A robot's shoulder reducer must go back at the same angle after a repair, and the joint's zero is read at the same spot. One part does both jobs. The datum is the column's machined seat for the reducer.

- Column: a reamed 10 mm hole, 18.5 mm deep below the seat.
- Reducer flange: 24 mm thick on the seat, with a slot 10.04 mm wide. The part only sets the angle; screws carry the torque.
- Gauge pin on the moving link, in line with the hole: 4 mm across, with a 90° point blunted to 1 mm. At rest its tip is 39 mm above the seat and must clear the part by 1.5 mm.
- Pushed 4 mm toward the column, the gauge pin must centre itself in the part without play.
- The probed end must survive years of use in a workshop.
- 1,000 a year.

The clearance puts the part's end at 39 − 1.5 = 37.5 mm above the seat. With 18.5 mm in the column, that makes a plain pin 56 mm long. It is turned from stainless steel 420, then hardened and ground. The steel takes the hardness that the probed end needs, and it needs no coat that would spoil the fit.

The diameter is 10.02 mm, so the pin presses into the column's hole and still enters the reducer's 10.04 mm slot. A 1.5 mm taper at the lower end starts the press.

The upper end has a 90° notch, 6 mm wide. The gauge tip goes 4 − 1.5 = 2.5 mm in, and at that depth its flanks lie on the cone. A 2 mm hole runs on from the cone to 4 mm depth, so the blunt tip never touches bottom and the flanks alone do the centring.

The part in CadQuery (millimetres):

```python
"""Shoulder zero pin. z = 0 is its notched end; the column's seat is at z = -37.5."""

import cadquery as cq

M5 = 0.01
CLOCK_PIN = (10, 24)
NOTCH_D, NOTCH_PILOT, NOTCH_DEPTH = 6, 2, 4
SHOULDER_ZERO_PIN = 56


def turned(profile):
    """A solid of revolution about the z axis, from (diameter, height) corners."""
    return (
        cq.Workplane("XZ")
        .polyline([(d / 2, z) for d, z in profile])
        .close()
        .revolve(360, (0, 0), (0, 1))
    )


def zero_notch():
    return turned([(0, 0), (NOTCH_D, 0), (NOTCH_PILOT, (NOTCH_PILOT - NOTCH_D) / 2), (NOTCH_PILOT, -NOTCH_DEPTH), (0, -NOTCH_DEPTH - 0.6)])


def zero_pin(length):
    """A dowel that clocks a reducer's case and has the notch in its end."""
    d = CLOCK_PIN[0] + 2 * M5
    pin = turned([(0, -length), (d - 1, -length), (d, 1.5 - length), (d, -0.5), (d - 1, 0), (0, 0)])
    return pin.cut(zero_notch())


result = zero_pin(SHOULDER_ZERO_PIN)
```
